This shaft carries a 2.7 kg overhung pump rotor at 36,000 rpm, anticlockwise seen from above, and lifts oil to its upper bearing. Heights count from the underside of the lower bearing: two 20 × 37 × 9 bearings start at 0 and 175 mm, a motor cage with a 25 mm bore fills 58 to 108 (its end rings, bored 31 mm, reach 6 mm further at each end), and a 16 mm high oil slinger and a 0.5 mm shim stand on the upper inner ring and carry the rotor's hub, bored 19.5 mm, from 200.5 to 235.5, under a 3 mm washer, whose spigot reaches 2 mm down into the hub's bore, and an M12 × 1.25 nut. Below 0, an oil pickup with a 19.5 mm bore 20 mm deep must clamp the lower inner ring; its mouth is 65 mm down, and the oil must come out at 186.5, inside the slinger and never at the rotor. It runs in fore-vacuum, with its nut end in high vacuum, and 400 a year are needed.

Everything on this shaft has to slide on from one end or the other, so the diameters fall both ways from a 28 mm collar, which stops the motor cage. The shaft is at least 24 mm thick between the bearings, which leaves 2 mm shoulders for their inner rings. I estimate that it bends only above 51,000 rpm, still to be tested.

I turn it from 42CrMo4, harden it and grind the seats. The cage sits 0.03 mm tight and the rotor 0.05 mm, so that both still grip at speed.

A 6 mm bore from the foot lifts the oil. At 3,770 rad/s its wall gives (3,770 × 0.003)² / (2 × 9.81) = 6.5 m of head, against a lift of 0.25 m. Two 1.5 mm cross holes let the oil out, and the bore ends 11.5 mm below the rotor's hub.

The pickup's M12 × 1 thread is left-handed, so the oil's drag tightens it. A 6 mm hexagon socket in the top holds the shaft while pickup and nut are tightened.

The model, in CadQuery:

```python
"""Shaft. Here z = 0 lies 20 mm below the underside of the lower bearing, so z is the brief's height plus 20."""

from math import cos, radians
import cadquery as cq

M12_LH_D = 12  # left-handed, so that the oil's drag tightens the pickup
M12_FINE_D = 12
CLOSE_FIT = 0.03
CAGE_GRIP = 0.03
HUB_GRIP = 0.05
LEG_H = 71
FOOT_H = 10
FOOT_SUNK = 4
CHASSIS_H = 35
GAP = 1
LOWER, MIDDLE, UPPER = 3.5, 5.5, 8.5  # stators' heights
STAGES = 3 * [(LOWER, 4)] + 2 * [(MIDDLE, 6)] + [(UPPER, 8), (UPPER, 14)]  # heights of stator and row
PITCHES = [stator + row + 2 * GAP for stator, row in STAGES]
DRUM_AT = 69
DRAG_H = 74
ROTOR_H = DRAG_H + sum(PITCHES) - GAP
NUT_POCKET_H = 20
BEARING_BORE = 20
BEARING_D = 37
BEARING_W = 9
LOWER_BEARING = 20
UPPER_BEARING = 195
MOTOR_L = 50
MOTOR_AT = 78
MOTOR_SEAT = 25
SHAFT_D = 24
SHAFT_FOOT = -14
SHAFT_TOP = 273
HUB_BORE = 19.5
KEY_AF, KEY_H, KEY_HOLE, KEY_HOLE_H = 6, 6, 6.2, 8
OIL_BORE, OIL_TOP, JET_Z, JET_D = 6, 209, 206.5, 1.5
LEG_Z = FOOT_H - FOOT_SUNK
CHASSIS_Z = LEG_Z + LEG_H
BODY_Z = CHASSIS_Z + CHASSIS_H
ROTOR_Z = BODY_Z + DRUM_AT
NUT_Z = ROTOR_Z + ROTOR_H - NUT_POCKET_H

PILOT, JOURNAL, ROTOR_SEAT, RELIEF = HUB_BORE - CLOSE_FIT, BEARING_BORE + 0.01, HUB_BORE + HUB_GRIP, 1.5
LOWER_SHOULDER, SEAT_END = LOWER_BEARING + BEARING_W, NUT_Z - CHASSIS_Z - 3
SHAFT_RELIEFS = [(M12_LH_D - 1.6, -2, 0.5), (BEARING_BORE - 0.5, LOWER_SHOULDER - RELIEF, LOWER_SHOULDER),  # diameter, from, to
                 (MOTOR_SEAT - 0.5, MOTOR_AT + MOTOR_L - RELIEF, MOTOR_AT + MOTOR_L),
                 (BEARING_BORE - 0.5, UPPER_BEARING, UPPER_BEARING + RELIEF), (M12_FINE_D - 2, SEAT_END, SEAT_END + 3)]

collar = MOTOR_AT + MOTOR_L
corners = [  # diameter, z
    (0, SHAFT_FOOT),
    (M12_LH_D - 2 * 0.8, SHAFT_FOOT), (M12_LH_D, SHAFT_FOOT + 0.8),
    (M12_LH_D, 0.5),
    (PILOT - 2 * 0.4, 0.5), (PILOT, 0.5 + 0.4),
    (PILOT, LOWER_BEARING), (JOURNAL, LOWER_BEARING + 1),
    (JOURNAL, LOWER_SHOULDER), (SHAFT_D, LOWER_SHOULDER),
    (SHAFT_D, MOTOR_AT - 2), (MOTOR_SEAT + CAGE_GRIP, MOTOR_AT),
    (MOTOR_SEAT + CAGE_GRIP, collar), (SHAFT_D + 4, collar),
    (SHAFT_D + 4, collar + 6), (SHAFT_D, collar + 8),
    (SHAFT_D, UPPER_BEARING), (JOURNAL, UPPER_BEARING),
    (JOURNAL, UPPER_BEARING + BEARING_W), (ROTOR_SEAT, UPPER_BEARING + BEARING_W + 1),
    (ROTOR_SEAT, SEAT_END - 0.6), (ROTOR_SEAT - 2 * 0.6, SEAT_END),
    (M12_FINE_D, SEAT_END),
    (M12_FINE_D, SHAFT_TOP - 1), (M12_FINE_D - 2 * 1, SHAFT_TOP),
    (0, SHAFT_TOP),
]
shaft = (
    cq.Workplane("XZ")
    .polyline([(d / 2, z) for d, z in corners])
    .close()
    .revolve(360, (0, 0, 0), (0, 1, 0))
)
for d, z0, z1 in SHAFT_RELIEFS:
    shaft = shaft.cut(cq.Workplane("XY", origin=(0, 0, z0)).circle(BEARING_D / 2).circle(d / 2).extrude(z1 - z0))

oil_bore = cq.Workplane("XY", origin=(0, 0, SHAFT_FOOT)).circle(OIL_BORE / 2).extrude(OIL_TOP - SHAFT_FOOT)
jets = cq.Workplane("XZ", origin=(0, 0, JET_Z)).circle(JET_D / 2).extrude(SHAFT_D, both=True)
key_hole = cq.Workplane("XY", origin=(0, 0, SHAFT_TOP)).circle(KEY_HOLE / 2).extrude(-KEY_HOLE_H)
# a key holds the shaft while the pickup and the nut are tightened
hex_socket = cq.Workplane("XY", origin=(0, 0, SHAFT_TOP)).polygon(6, KEY_AF / cos(radians(30))).extrude(-KEY_H)

result = shaft.cut(oil_bore).cut(jets).cut(key_hole).cut(hex_socket)
```
